A robot's vacuum gripper is a hollow aluminium bar, 128 mm wide and 52 high, and each open end has to be closed airtight. From the middle of the end face, the hollow reaches ±59 across and ±19 in height, less two ribs under its top, each 14 mm wide and 9 high. The bar's corners are solid, 13 mm square, and in them M4 threads 11 mm deep lie at ±57 and ±19. A 1 mm rubber gasket goes between and is squeezed to 0.8 mm. The vacuum reaches -0.7 bar. The soft suction cups hang 55 mm below the bar and stick out 6.5 mm past the end face, and the gripper sometimes brushes against stacked cartons. The closure may stand out 15 mm at the end and 5 mm beyond the bar's sides. Two go on each machine, 600 a year.

Vacuum pushes the cap onto its seat with (118 x 38 - 4 x 8 x 6 - 2 x 14 x 9) x 0.07 = 283 N, so the four screws mainly squeeze the gasket. What sets the thickness is the screw heads and knocks from cartons.

At 10 mm the plate takes counterbores 8 mm wide and 4.5 deep, which sink the M4 heads and leave 5.5 mm under them. It also stands 0.8 + 10 - 6.5 = 4.3 mm past the cup lips, so a carton wall that reaches up to the cap meets it first. The cup lips hang 55 - 2 = 53 mm lower, and a stack that ends in between still brushes the cups. The outline is 134 x 56 mm with 5 mm corners. It overlaps the bar by 3 mm at the sides and 2 mm above and below, and covers the sawn edge and the gasket.

Two shallow scallops, 2.5 mm deep, lie in the lower edge. They still leave 6.5 mm of the bar's 7 mm wall covered for the seal.

It is milled from 6061 flat bar in two set-ups, tumbled and powder-coated. At 600 a year the outline needs no tooling of its own.

The part in FreeCAD (millimetres):

```python
"""Gripper end cap, drawn lying on its gasket face: z = 0 is 0.8 mm outside the bar's end face, z points outward, and y is up on the machine."""

import FreeCAD as App
import Part
from FreeCAD import Vector

CLEAR = {3: 3.4, 4: 4.5, 5: 5.5, 6: 6.6, 8: 9, 10: 11, 12: 13.5}
COUNTERBORE = {3: 6.5, 4: 8, 5: 10, 6: 11, 8: 15, 10: 18, 12: 20}
GRIPPER = (128, 52, 300)  # profile: width, height, length
END_CAP = (134, 56, 10)
CUP_GRID = (3, 7, 45, 45)


def corners(u, v, at=(0, 0)):
    return [(at[0] + a * u / 2, at[1] + b * v / 2) for a, b in ((1, 1), (-1, 1), (-1, -1), (1, -1))]


def slot(x, y, length, width, z, height):
    """An upright slot cutter, centred on (x, y), with its overall length along X."""
    r = width / 2
    a = length / 2 - r
    edges = [
        Part.LineSegment(Vector(x - a, y - r, z), Vector(x + a, y - r, z)),
        Part.Arc(Vector(x + a, y - r, z), Vector(x + a + r, y, z), Vector(x + a, y + r, z)),
        Part.LineSegment(Vector(x + a, y + r, z), Vector(x - a, y + r, z)),
        Part.Arc(Vector(x - a, y + r, z), Vector(x - a - r, y, z), Vector(x - a, y - r, z)),
    ]
    wire = Part.Wire([e.toShape() for e in edges])
    return Part.Face(wire).extrude(Vector(0, 0, height))


END_SPOTS = corners(GRIPPER[0] - 14, GRIPPER[1] - 14)

w, h, t = END_CAP
over = 0.5

# Plate with rounded corners
plate = Part.makeBox(w, h, t, Vector(-w / 2, -h / 2, 0))
upright = [e for e in plate.Edges if abs(e.CenterOfMass.z - t / 2) < 0.01]
plate = plate.makeFillet(5, upright)

# Slots across the lower edge
cuts = [slot(x, -h / 2 - 5.5, 30, 16, -over, t + 2 * over) for x in (-CUP_GRID[2] / 2, CUP_GRID[2] / 2)]

# Counterbored screw holes
deep = 4.5
for x, y in END_SPOTS:
    hole = Part.makeCylinder(CLEAR[4] / 2, t + 2 * over, Vector(x, y, -over))
    head = Part.makeCylinder(COUNTERBORE[4] / 2, deep + over, Vector(x, y, t - deep))
    cuts.append(hole.fuse(head))

result = plate.cut(cuts).removeSplitter()
Part.show(result)
```
